We need a seat for a gear rack on the back of a welded gantry beam, 3.4 m long.

Distances are from the beam's flat back. The rack is module 2, 20 by 20 mm, in two lengths that make 3,167 together. It lies with its back at 5 and its tooth tips at 25, and is held from above by twelve M5 screws at 12.5, which reach 7 below its underside. Each length has six of them at 290 pitch. The rack's underside must lie 67 above the beam's middle, and the beam's back is flat up to 78.

The pinion stands upright beside the rack. Its tips reach in to 21, and its lower face hangs 0.2 below the rack's underside. It pushes with up to 1,000 N along the rack and 364 N toward the beam. Stops stand 3,176 apart at the two ends. One per machine, 24 a year.

The pinion sets the width. It hangs slightly below the rack's underside and reaches in to 21, so anything wider would touch it. A 20 mm bar stays 1 mm clear. The rack then rests on it from 5 to 20, with the screws in the middle of that strip.

Bright flat bar, 20 by 15, is straight and smooth enough to use as it comes. It is sawn to 3,160, a little shorter than the rack and clear of the stops, and stitch welded to the beam.

Welding pulls a long bar about, so the twelve M5 holes are tapped afterwards, in line. The threads are 9 deep and the drill goes to 10.6, which leaves over 4 mm of the 15 below. The rack's seat stays free of paint.

The part in CadQuery (millimetres):

```python
"""Rack pad. The beam's back lies at x = 0, and the pad's underside, 52 above the beam's middle, at z = 0."""

import math
import cadquery as cq

BIG_TUBE = (120, 180, 6)  # the beam's width, height and wall
MODULE = 2
TOOTH_PITCH = MODULE * math.pi
RACK_TEETH = 252
RACK_HOLES = (6, 290)
RACK_HOLE_X = -10.5
RACK_L = RACK_TEETH * TOOTH_PITCH
BEAM_BACK = BIG_TUBE[0] / 2
RACK_PAD = (20, 3160, 15)
Y_RACK = 83
Y_RACKS = 2
COARSE = {3: 0.5, 4: 0.7, 5: 0.8, 6: 1, 8: 1.25, 10: 1.5, 12: 1.75}


def row(count, pitch):
    return [(k - (count - 1) / 2) * pitch for k in range(count)]


def rack_holes(count):
    return [middle + y for middle in row(count, RACK_L) for y in row(*RACK_HOLES)]


def blind_threads(body, d, depth, spots):
    """Threaded holes down from the top, each with its tap drill running two pitches deeper."""
    return (
        body.faces(">Z")
        .workplane(origin=(0, 0, 0))
        .pushPoints(spots)
        .cboreHole(d - COARSE[d], d, depth, depth + 2 * COARSE[d])
    )


pad = cq.Workplane("XY").box(*RACK_PAD, centered=(False, True, False))
result = blind_threads(pad, 5, 9, [(Y_RACK + RACK_HOLE_X - BEAM_BACK, y) for y in rack_holes(Y_RACKS)])
```
